Design the outline and drilling of a sensor board that lies over the end of a motor winding. Radii are from the motor axis, angles from the middle sensor.

- Room: between radius 23.3 mm, clear of the rotor as it slides in past the board, and 29 mm, where the phase wiring starts at the board's height.
- Three Hall latches hang below, at −30°, 0° and 30°. Each has three pins of 0.45 × 0.4 mm, 1.27 mm apart along the tangent, the middle one at radius 24.7 mm. The bevelled face of the latch at 0° looks toward the motor axis, those of the outer two away from it.
- A thermistor hangs at −15°, radius 26.4 mm, on two 0.45 mm leads, 1.27 mm apart along the tangent.
- Six signal wires, 0.8 mm over their insulation, go to the drive.
- The holder below has two 1.2 mm pegs at ±38°, radius 25.9 mm.
- 5 V and up to 20 mA, at up to 120 °C.
- Yearly need: 5,000.

The room is a narrow arc, so the board is one too: 0.8 mm FR4 from radius 23.6 to 28.4 mm, etched and drilled as an ordinary circuit board. It ends at ±38°, right on the pegs. They sit in half-round notches of 1.3 mm, which locate the board without making it longer to close a hole round them.

Nine holes of 0.75 mm take the latch pins, which measure 0.6 mm across their corners. Two of 0.55 mm take the thermistor. The six wires go into 0.6 mm holes in a row at radius 25.25 mm, between the middle latch and the one at 30°. They are 3.4° apart, or 1.5 mm, so the 0.8 mm wires stand side by side with room between them. The four corners are rounded to 0.5 mm.

CAD program (CadQuery, mm):

```python
"""Hall board."""

from math import cos, radians, sin
import cadquery as cq

TEETH = 24
TOOTH_ANGLE = 360 / TEETH
BOARD_R, BOARD_SWEEP, BOARD_T, BOARD_CORNER_R = (23.6, 28.4), 38, 0.8, 0.5
HALL_R = 24.7
HALL_PLACES = ((-2 * TOOTH_ANGLE, 180), (0, 0), (2 * TOOTH_ANGLE, 180))
PIN_PITCH = 1.27
PIN_HOLE = 0.75
NTC_R = 26.4
NTC_ANGLE = -TOOTH_ANGLE
NTC_HOLE = 0.55
PAD_R, PAD_ANGLES, PAD_HOLE = 25.25, [6.5 + 3.4 * k for k in range(6)], 0.6
CARRIER_PLAY = 0.05
PEG_D, PEG_R = 1.2, 25.9


def polar(r, angle):
    return (r * cos(radians(angle)), r * sin(radians(angle)))


def turned(angle):
    return cq.Location((0, 0, 0), (0, 0, 1), angle)


def latch_places():
    return [turned(angle) * cq.Location((HALL_R, 0, 0), (0, 0, 1), turn) for angle, turn in HALL_PLACES]


def latch_pins(place):
    """Supply, ground and output: from the left on the bevelled face with the leads down. The latch hangs with its leads up."""
    return [(place * cq.Location((0, y, 0))).toTuple()[0] for y in (-PIN_PITCH, 0, PIN_PITCH)]


def thermistor_pins():
    return [(turned(NTC_ANGLE) * cq.Location((NTC_R, y, 0))).toTuple()[0] for y in (-PIN_PITCH / 2, PIN_PITCH / 2)]


def board_blank():
    return (
        cq.Workplane("XY")
        .moveTo(*polar(BOARD_R[0], -BOARD_SWEEP))
        .lineTo(*polar(BOARD_R[1], -BOARD_SWEEP))
        .threePointArc((BOARD_R[1], 0), polar(BOARD_R[1], BOARD_SWEEP))
        .lineTo(*polar(BOARD_R[0], BOARD_SWEEP))
        .threePointArc((BOARD_R[0], 0), polar(BOARD_R[0], -BOARD_SWEEP))
        .close()
        .extrude(BOARD_T)
        .edges("|Z")
        .fillet(BOARD_CORNER_R)
        .cut(
            cq.Workplane("XY")
            .pushPoints([polar(PEG_R, a) for a in (-BOARD_SWEEP, BOARD_SWEEP)])
            .circle(PEG_D / 2 + CARRIER_PLAY)
            .extrude(BOARD_T)
        )
    )


# Its small parts lie on top, away from the winding; latches and thermistor hang below and are soldered on top
holes = ((PIN_HOLE, [pin for place in latch_places() for pin in latch_pins(place)]), (NTC_HOLE, thermistor_pins()),
         (PAD_HOLE, [polar(PAD_R, a) for a in PAD_ANGLES]))
board = board_blank()
for d, spots in holes:
    board = board.cut(cq.Workplane("XY").pushPoints(spots).circle(d / 2).extrude(BOARD_T))

result = board
```
